Design the upper end of a film roller: it closes the roller's tube, runs in a bearing and drives a brake above. Heights are from the tube's upper end.

The tube is 60 mm outside and bored to 55 mm for a depth of 16 mm. A 6203 bearing (17 x 40 x 12, inner ring 24.4 mm outside) has its lower face at 7, level with the underside of its fixed housing. The bearing's outer ring can slide in the housing, so its inner ring must stay put on your part. Above the bearing the passage is 28 mm wide up to 33. The brake's rotor reaches from 43 to 79, with a 15.04 mm bore that has two flats 12.05 mm apart.

The brake torque is 5 N m, and the film pulls sideways on the roller with about 150 N. It turns at up to 240 rpm, indoors. 300 pieces a year.

One turned piece joins tube, bearing and brake, so all three run on one axis. The loads are small: 5 N m on a 12 mm core is 15 MPa in shear. Mild steel is enough, zinc plated.

A plug 15 mm long and 55.05 mm across is pressed into the 55 mm bore, up to a 60 mm collar that closes the tube flush. The collar is 3 mm thick, which leaves 4 mm to the fixed housing. A 23 mm shoulder fills that gap and touches only the bearing's inner ring.

The journal is 17.01 mm, a light press fit, since the outer ring is the one that slides. Above it the shaft drops to 16 mm, so the bearing passes freely until it reaches its seat.

From 41 to 71 mm the shaft is 14.95 mm across with two flats 12 mm apart. That puts 28 mm of it inside the rotor, which simply drops on.

CAD program (build123d, mm):

```python
"""Roller head. It carries the upper 6203, and its flats drive the film brake."""

import math
from build123d import *

ROOF_T = 6
CORE_D = 60
CUP_H = 18
ROLLER_GAP = 4
PLUG_D = 55
PLUG_L = 15
PLUG_TIGHT = 0.05
COLLAR_T = 3
BRAKE_FLATS = 12
BRAKE_FLATS_L = 30
SIDES = (-1, 1)
TIGHT = 0.01                              # interference of a pressed bearing ring


def sin(degrees):
    return math.sin(math.radians(degrees))


def tan(degrees):
    return math.tan(math.radians(degrees))


def line(points, close=True):
    """A wire through (x, y) or (x, y, corner radius)."""
    corners = []
    for k, point in enumerate(points):
        here = Vector(*point[:2])
        if len(point) == 2 or not point[2]:
            corners.append([here])
            continue
        back, ahead = ((Vector(*points[(k + step) % len(points)][:2]) - here).normalized() for step in (-1, 1))
        half = back.get_angle(ahead) / 2
        corners.append([here + back * point[2] / tan(half), here + (back + ahead).normalized() * point[2] * (1 / sin(half) - 1), here + ahead * point[2] / tan(half)])
    edges = []
    for k, corner in enumerate(corners):
        if len(corner) == 3:
            edges.append(Edge.make_three_point_arc(*corner))
        following = corners[(k + 1) % len(corners)][0]
        if (close or k + 1 < len(corners)) and (following - corner[-1]).length > 1e-6:
            edges.append(Edge.make_line(corner[-1], following))
    return Wire(edges)


def outline(points, plane=Plane.XY):
    """A sketch with that rim, facing along the plane's normal."""
    area = sum(a[0] * b[1] - a[1] * b[0] for a, b in zip(points, [*points[1:], points[0]]))
    return plane * Face(line(points if area > 0 else points[::-1]))


def oblong(xs, ys, radius=0, plane=Plane.XY):
    return outline([(xs[0], ys[0], radius), (xs[1], ys[0], radius), (xs[1], ys[1], radius), (xs[0], ys[1], radius)], plane)


def both(half):
    return -half, half


def turned(points):
    """The half section of a round piece, through (diameter, z) or (diameter, z, chamfer)."""
    flat = [Vector(p[0] / 2, p[1]) for p in points]
    rim = []
    for k, (point, here) in enumerate(zip(points, flat)):
        cuts = [here + (flat[(k + step) % len(flat)] - here).normalized() * point[2] for step in (-1, 1)] if len(point) > 2 else [here]
        rim += [(c.X, c.Y) for c in cuts]
    return outline(rim, Plane.XZ)


def flats(across, zs):
    """Two flats, square to y."""
    for s in SIDES:
        extrude(oblong(both(20), sorted((s * across / 2, s * 20)), plane=Plane.XY.offset(zs[0])), zs[1] - zs[0], mode=Mode.SUBTRACT)


def roller_end():
    """A plug for the roller's tube, up to the outside of its collar."""
    plug = PLUG_D + PLUG_TIGHT
    return [(plug, -PLUG_L, 1), (plug, 0), (CORE_D, 0), (CORE_D, COLLAR_T, 0.5)]


journal, seat = 17 + TIGHT, COLLAR_T + ROLLER_GAP
neck = seat + CUP_H + ROOF_T + 10
with BuildPart() as part:
    revolve(turned([(0, -PLUG_L), *roller_end(), (23, COLLAR_T), (23, seat), (journal, seat), (journal, seat + 13), (16, seat + 14), (16, neck), (14.95, neck),
                    (14.95, neck + BRAKE_FLATS_L, 0.5), (0, neck + BRAKE_FLATS_L)]), Axis.Z)
    flats(BRAKE_FLATS, (neck, neck + BRAKE_FLATS_L))

result = part.part
```
